In a miniature servo gearbox, this small pinion passes the drive on from an 8 mm wheel that it carries on its lower end. The wheel is aluminium, 0.7 mm thick, with a plain 2.8 mm bore, and must not slip at 14 mN m. The pair turns loose on a ground 1.01 mm shaft step, about 4,400 rpm faster than the shaft. Measured up from the pinion's lower end, it drives a 26-tooth wheel (module 0.3, shift -0.6, 3.25 : 1) between 1.3 and 2.1 mm, at 5.1 mm centres. The room between the faces above and below is 2.55 mm, and the shaft step runs into the upper face with a 0.2 mm fillet. Everything is greased, and 30,000 are needed a year.

The mesh at 3.25 : 1 gives eight teeth with a shift of +0.6, 3.26 mm over the tips. At stall they carry 14 mN m / 1.13 mm, about 12.4 N, on a rim of only 0.48 mm between root and bore. Hardened 42CrMo4 suits that, and it is also harder than the wheel it has to grip.

The lower 0.7 mm is turned down to a 2.88 mm collar before hobbing, so one pass cuts pinion and collar and the collar keeps its teeth. Pressed into the 2.8 mm bore, the teeth bite 0.04 mm a side and lock the wheel. The step above the collar sets how far it goes in.

The bore is 1.05 mm, 0.04 over the shaft step, and may only come out larger, by up to 0.035 mm. At 2.45 mm long the pinion keeps 0.1 mm of end play.

The part in FreeCAD (millimetres):

```python
"""First pinion."""

import FreeCAD as App
import Part
from FreeCAD import Vector
from math import acos, cos, pi, radians, sin, tan

MODULE, TEETH, SHIFT, TIP_D, THINNED = 0.3, 8, 0.6, 3.26, 0.01  # a mesh's backlash is what both its gears are thinned by
TOP, FACE = {1: -13.3, 3: -9.8}, {1: 0.7, 3: 1.5}  # the wheels'; wheels that overlap stay 0.2 apart with all end play and rock taken up
PRESSURE_ANGLE = 20
TOOTH_CHAMFER = 0.2
WHEEL_BORE_D, COLLAR_BITE = 2.8, 0.08  # pinions 1 and 2 have a turned-down, still toothed collar that bites into its wheel
LOOSE_BORE_D, BORE_CHAMFER = 1.05, 0.15
HUB_HIGH = 0.15
END_PLAY = 0.1


def wheel_under(n):
    return TOP[n] - FACE[n]


def polar(r, angle):
    return Vector(r * cos(angle), r * sin(angle), 0)


def gear_outline(outside_d):
    """Involute teeth, the first on +X."""
    angle, pitch = radians(PRESSURE_ANGLE), 2 * pi / TEETH
    base, root, tip = MODULE * TEETH / 2 * cos(angle), MODULE * (TEETH - 2.5 + 2 * SHIFT) / 2, outside_d / 2
    thickness = MODULE * (pi / 2 + 2 * SHIFT * tan(angle)) - THINNED

    def half(r):
        roll = acos(min(base / r, 1))
        return thickness / (MODULE * TEETH) + tan(angle) - angle - tan(roll) + roll

    def flank(points):
        curve = Part.BSplineCurve()
        curve.interpolate(points)
        return curve.toShape()

    radii = [base + (tip - base) * (k / 4) ** 1.5 for k in range(5)]
    edges = []
    for at in (k * pitch for k in range(TEETH)):
        low, high = at - half(base), at + half(base)
        edges += [
            Part.makeLine(polar(root, low), polar(base, low)),
            flank([polar(r, at - half(r)) for r in radii]),
            Part.Arc(polar(tip, at - half(tip)), polar(tip, at), polar(tip, at + half(tip))).toShape(),
            flank([polar(r, at + half(r)) for r in reversed(radii)]),
            Part.makeLine(polar(base, high), polar(root, high)),
            Part.Arc(polar(root, high), polar(root, at + pitch / 2), polar(root, low + pitch)).toShape(),
        ]
    return Part.Face(Part.Wire(edges))


def turned(profile):
    """The half section through (radius, z) points, revolved about Z."""
    points = [Vector(r, 0, z) for r, z in profile]
    section = Part.Face(Part.makePolygon(points + points[:1]))
    return section.revolve(Vector(0, 0, 0), Vector(0, 0, 1), 360)


step = FACE[1]
length = wheel_under(3) - HUB_HIGH - END_PLAY - wheel_under(1)
bore, collar, tip, c = LOOSE_BORE_D / 2, (WHEEL_BORE_D + COLLAR_BITE) / 2, TIP_D / 2, TOOTH_CHAMFER
blank = turned([(bore, 0), (collar - c, 0), (collar, c), (collar, step), (tip, step), (tip, length - c), (tip - c, length),
                (bore + BORE_CHAMFER, length), (bore, length - BORE_CHAMFER)])
blank = blank.rotated(Vector(0, 0, 0), Vector(0, 0, 1), 180 / TEETH)  # its seam lies in a tooth gap
teeth = gear_outline(TIP_D + 0.02).extrude(Vector(0, 0, length))

result = blank.common(teeth)
Part.show(result)
```
